- The part drives an axial flood pump: 1000 m³/h at 1820 rpm, and heads up to 10 m at less flow. Only about 9.9 m of suction head is available. Water flows from front to rear, and the part turns clockwise as seen from the front.
- It runs in a fixed ring of 250 mm bore. The fixed hubs ahead and behind are 112 mm wide, with 72 mm between them.
- Shaft: 30 mm in diameter and 49 mm long from a 35 mm shoulder, which lies 28 mm behind the front hub. It has an 8 x 7 x 45 key. An M12 screw in its end clamps the part with 26 kN through a 48 mm washer.
- A face seal up to 49 mm wide turns on the shaft ahead of the shoulder and presses against the part.
- The rear hub is hollow, 102 mm inside, so the centre may reach into it.
- Torque is up to 225 N m, thrust 7 kN.
- Sandy water; 60 a year, removable on site.

Twisted blades call for casting at this volume, and sandy water for stainless, so it is investment-cast in 304. Blade tips, bore and seats are turned.

The annulus is 0.0392 m², so water advances 7.1 m/s / 30.3 rev/s, or about 233 mm per turn. Six blades begin with a lead of 245 mm, almost edge on, which spares suction head, and grow to 420 mm to add pressure. Their noses are rounded. Each wraps 54 of the 60 degrees available, so they do not overlap along the axis and the wax die can open. The tips are turned to 249 mm, leaving 0.5 mm all round.

The boss is 56 mm wide and 50 long, 1 mm past the shaft's end, so the washer clamps it. On the key, 15 kN / (37 × 3 mm²) gives 135 MPa.

A 16 mm web joins boss and rim; metal reaches the blade roots through it. The front pocket makes room for the seal.

The part in build123d (millimetres):

```python
"""Impeller. z runs along its axis to the rear; the front hub ends at z = 60, and the shaft's shoulder lies at z = 88."""

import math
from build123d import *

BORE = 250
BLEND_SINK = 0.15
VANE_X = (132, 218)
NAVE_D = 112
BLADES, BLADE_WRAP, BLADE_X, BLADE_LEAD, BLADE_T, TIP_GAP = 6, 54, 73, (245, 420), (2.2, 7.5), 0.5
BLADE_NOSE, BLADE_LAND = 0.04, 0.4  # an elliptic nose over this share of the chord, which ends in a land for the die's parting
IMPELLER_X, IMPELLER_SEAT, IMPELLER_BOSS, SEAL_ROOM = (62, 130), (88, 138), 56, 58
IMPELLER_WEB = 16  # between boss and rim: the cast blade roots are fed through it
SHAFT_D = 30
IMPELLER_KEY = (8, 7, 45)


def cos(a):
    return math.cos(math.radians(a))


def outline(points):
    """A flat face through points; a third value is the radius of the arc that ends there, positive if it turns left."""
    edges = []
    for a, b in zip(points, points[1:] + points[:1]):
        p, q = Vector(*a[:2]), Vector(*b[:2])
        if (q - p).length < 1e-6:
            continue
        if len(b) == 2:
            edges.append(Edge.make_line(p, q))
        else:
            rise = b[2] - math.copysign(math.sqrt(b[2] ** 2 - (q - p).length ** 2 / 4), b[2])
            edges.append(Edge.make_three_point_arc(p, (p + q) / 2 + (q - p).normalized().cross(Vector(0, 0, 1)) * rise, q))
    face = Face(Wire(edges))
    return face if face.normal_at().Z > 0 else -face


def backwards(points):
    return [(*p[:2], *(-r for r in q[2:])) for p, q in zip(points[::-1], [points[0][:2]] + points[:0:-1])]


def section(outside, inside):
    """The half section of a turned piece: both profiles are (radius, z), with z rising."""
    return Plane.XZ * outline(outside + backwards(inside))


def bush(outer, inner, z0, z1, edge=0.5):
    """The two profiles of a plain bush with broken edges."""
    return [[(r - s * edge, z0), (r, z0 + edge), (r, z1 - edge), (r - s * edge, z1)] for r, s in ((outer / 2, 1), (inner / 2, -1))]


KEY_DEPTH = 3.3  # DIN 6885 in the hub


def keyway(d, key, z0, z1):
    return Solid.make_box(d / 2 + KEY_DEPTH, key[0], z1 - z0, Plane((0, -key[0] / 2, z0)))


def blade_sections(count=17):
    """(angle, z of the middle, thickness) from the leading edge on: a left-handed helix whose lead grows. The sections lie closest at the two edges, which are rounded."""
    steps = [(1 - cos(180 * k / (count - 1))) / 2 for k in range(count)]
    nose = lambda f: math.sqrt(1 - (1 - min(f, 1 - f, BLADE_NOSE) / BLADE_NOSE) ** 2)
    return [(-BLADE_WRAP * f, BLADE_X + BLADE_WRAP / 360 * f * (BLADE_LEAD[0] + (BLADE_LEAD[1] - BLADE_LEAD[0]) * f / 2),
             max(nose(f) * (BLADE_T[0] + (BLADE_T[1] - BLADE_T[0]) * 4 * f * (1 - f)), BLADE_LAND)) for f in steps]


def radial(angle, points):
    return (Rot(0, 0, angle) * (Plane.XZ * outline(points))).outer_wire()


def blade(tip):
    root, end = NAVE_D / 2 - BLEND_SINK, BORE / 2 + 4
    side = lambda z, t: [(root - 3, z + 1.2 * t), (root, z + 1.2 * t), (root + abs(t) / 2, z + 0.7 * t, t / 2), (end, z + 0.4 * t)]  # the root's blend is half the thickness
    rough = Solid.make_loft([radial(a, side(z, -t) + backwards(side(z, t))) for a, z, t in blade_sections()])
    return rough & Solid.make_cylinder(tip / 2, VANE_X[1])


IMPELLER_FLOOR = IMPELLER_SEAT[0] - 1 + IMPELLER_WEB  # of the pocket round the boss
IMPELLER_OUTSIDE = [(NAVE_D / 2, IMPELLER_X[0]), (NAVE_D / 2, IMPELLER_X[1]), (NAVE_D / 2 - 9, IMPELLER_X[1]), (NAVE_D / 2 - 10, IMPELLER_FLOOR + 5), (NAVE_D / 2 - 15, IMPELLER_FLOOR, -5),
                    (IMPELLER_BOSS / 2 + 5, IMPELLER_FLOOR), (IMPELLER_BOSS / 2, IMPELLER_FLOOR + 5, -5), (IMPELLER_BOSS / 2 - 1, IMPELLER_SEAT[1])]
IMPELLER_INSIDE = [(NAVE_D / 2 - 9, IMPELLER_X[0]), (NAVE_D / 2 - 10, IMPELLER_SEAT[0] - 6), (NAVE_D / 2 - 15, IMPELLER_SEAT[0] - 1, 5), (SEAL_ROOM / 2, IMPELLER_SEAT[0] - 1), (SEAL_ROOM / 2 - 1, IMPELLER_SEAT[0]),
                   *bush(IMPELLER_BOSS, SHAFT_D, *IMPELLER_SEAT)[1]]

with BuildPart() as impeller:
    revolve(section(IMPELLER_OUTSIDE, IMPELLER_INSIDE), Axis.Z)
    with PolarLocations(0, BLADES):
        add(blade(BORE - 2 * TIP_GAP))
    add(keyway(SHAFT_D, IMPELLER_KEY, IMPELLER_SEAT[0] - 1, IMPELLER_SEAT[1]), mode=Mode.SUBTRACT)

result = impeller.part
```
